This panel closes the hood's side of the rear end of the wire feeder's case. Coordinates are from the wire's axis: sideways toward the door, then up.

The case is a 1.5 mm sheet hood. Its inner faces are at −111.5 sideways, 92.5 at the top and −86.5 at the bottom, and its upper outside corner is cut at 45° by 20. Two 3.4 holes in its side wall, 11 in from the end, at heights −67 and 52, are there to hold the panel. The feed unit's Ø60 boss stands out through the end, centred at (0, −6). The door's own end flange begins at +13 and reaches down to height 26. The corner below it stays open round the welding socket, which sits on the feed unit at (46, −28).

Two M14 bulkhead water couplings with 17 mm hexagons go at (−94, −69) and (−64, −69). Expect spatter outside and a tug on the hoses. The panel goes on last, from behind. 400 a year.

Sheet steel with one bend is enough here. I use 2 mm DC01, laser-cut, bent and powder-coated. The extra half millimetre over the hood stiffens the panel where the couplings are tightened.

An 18 mm flange, 146 long, lies inside the hood's wall. It carries two self-clinching M3 nuts in line with the hood's holes, so the screws go in from outside with no nut to hold.

The panel ends 0.5 below the hood's top and 0.5 above its floor, and its corner follows the 45° cut. A notch of radius 31 clears the boss by 1 and is open toward the door. The panel stops 8 past the wire's axis, which leaves 5 to the door's flange. The couplings have 14.3 holes.

The model, in CadQuery:

```python
"""Feeder back."""

import cadquery as cq

FEEDER_SHEET, END_SHEET, FEEDER_BEND = 1.5, 2, 1.5
FITTING_D = 14
VIA, CLINCH_D = 0.3, 4.2  # play of a bulkhead in its hole; shank of the self-clinching M3 nuts
FEEDER_NEAR = -113
FEEDER_BOTTOM = -88
FEEDER_TOP = 94
FEEDER_CHAMFER = 20
OUTLET_AT = (0, -6)
OUTLET_CUT = 31
END_FLANGE_Z, END_FLANGE, END_SCREWS_Z, END_SCREW_IN = (-80, 66), 18, (-67, 52), 11
WATER_FITTINGS = [(-94, -69), (-64, -69)]

# Its outer face is x = 0.
side = FEEDER_NEAR + FEEDER_SHEET
outer_bend = FEEDER_BEND + END_SHEET

plate = (
    cq.Workplane("YZ")
    .moveTo(FEEDER_NEAR + 5, FEEDER_BOTTOM + 2)
    .lineTo(8, FEEDER_BOTTOM + 2)
    .lineTo(8, OUTLET_AT[1] - OUTLET_CUT)
    .lineTo(OUTLET_AT[0], OUTLET_AT[1] - OUTLET_CUT)
    .threePointArc(
        (OUTLET_AT[0] - OUTLET_CUT, OUTLET_AT[1]),
        (OUTLET_AT[0], OUTLET_AT[1] + OUTLET_CUT),
    )
    .lineTo(8, OUTLET_AT[1] + OUTLET_CUT)
    .lineTo(8, FEEDER_TOP - 2)
    .lineTo(FEEDER_NEAR + FEEDER_CHAMFER + 1, FEEDER_TOP - 2)
    .lineTo(FEEDER_NEAR + 5, FEEDER_TOP - FEEDER_CHAMFER + 2)
    .close()
    .extrude(END_SHEET)
)

flange = (
    cq.Workplane("XY", origin=(0, 0, END_FLANGE_Z[0]))
    .moveTo(END_FLANGE, side)
    .lineTo(outer_bend, side)
    .tangentArcPoint((0, side + outer_bend), relative=False)
    .lineTo(0, side + 8)
    .lineTo(END_SHEET, side + 8)
    .lineTo(END_SHEET, side + outer_bend)
    .tangentArcPoint((outer_bend, side + END_SHEET), relative=False)
    .lineTo(END_FLANGE, side + END_SHEET)
    .close()
    .extrude(END_FLANGE_Z[1] - END_FLANGE_Z[0])
)

fitting_holes = (
    cq.Workplane("YZ")
    .pushPoints(WATER_FITTINGS)
    .circle((FITTING_D + VIA) / 2)
    .extrude(END_SHEET)
)

clinch_holes = (
    cq.Workplane("XZ", origin=(0, side, 0))
    .pushPoints([(END_SCREW_IN, z) for z in END_SCREWS_Z])
    .circle(CLINCH_D / 2)
    .extrude(-END_SHEET)
)

result = plate.union(flange).cut(fitting_holes).cut(clinch_holes)
```
